A servomotor's rotor of about 0.45 kg runs at 6,000 rpm and is balanced by taking material away at both of its ends, where neither the magnets nor the laminated core may be touched. The piece sits on a 14.96 mm shaft seat against the end face of the core; from the axis, the magnets' ends reach from radius 11.5 to 14.3 mm and are to be set against it. It has 4 mm along the shaft, must stay inside the rotor's 29.2 mm so that an assembly sleeve passes over it, and must not short the magnets' field; 40,000 are needed a year.

Steel at the magnets' ends would lead their field round the short way, so the ring is brass, which also drills cleanly with short chips. It is turned and bored from tube and parted off.

The outside is 27 mm, 1.1 mm inside the rotor's surface all round. That still covers 1.6 mm of each magnet's height inside the chamfer, enough of a stop for setting the row.

The thickness of 3.5 mm is there to be drilled. A flat-bottomed 3 mm hole, 3 mm deep, at a radius of 10.5 mm removes 0.18 g, or 1.9 g mm. At 6,000 rpm an offset of 4 µm in a 0.45 kg rotor amounts to 1.8 g mm, so one or two holes make a useful correction.

The bore is 15 mm, which leaves 0.04 mm for the adhesive. Chamfers of 0.4 mm on all edges let the ring start on the shaft and leave no burr under the magnets.

The part in CadQuery (millimetres):

```python
"""Balancing ring."""

import cadquery as cq

LEAD_IN = 0.4
CORE_BORE_D = 15
RING_D, RING_T = 27, 3.5

result = (
    cq.Workplane("XY")
    .circle(RING_D / 2)
    .circle(CORE_BORE_D / 2)
    .extrude(RING_T)
    .faces("|Z")
    .edges()
    .chamfer(LEAD_IN)
)
```
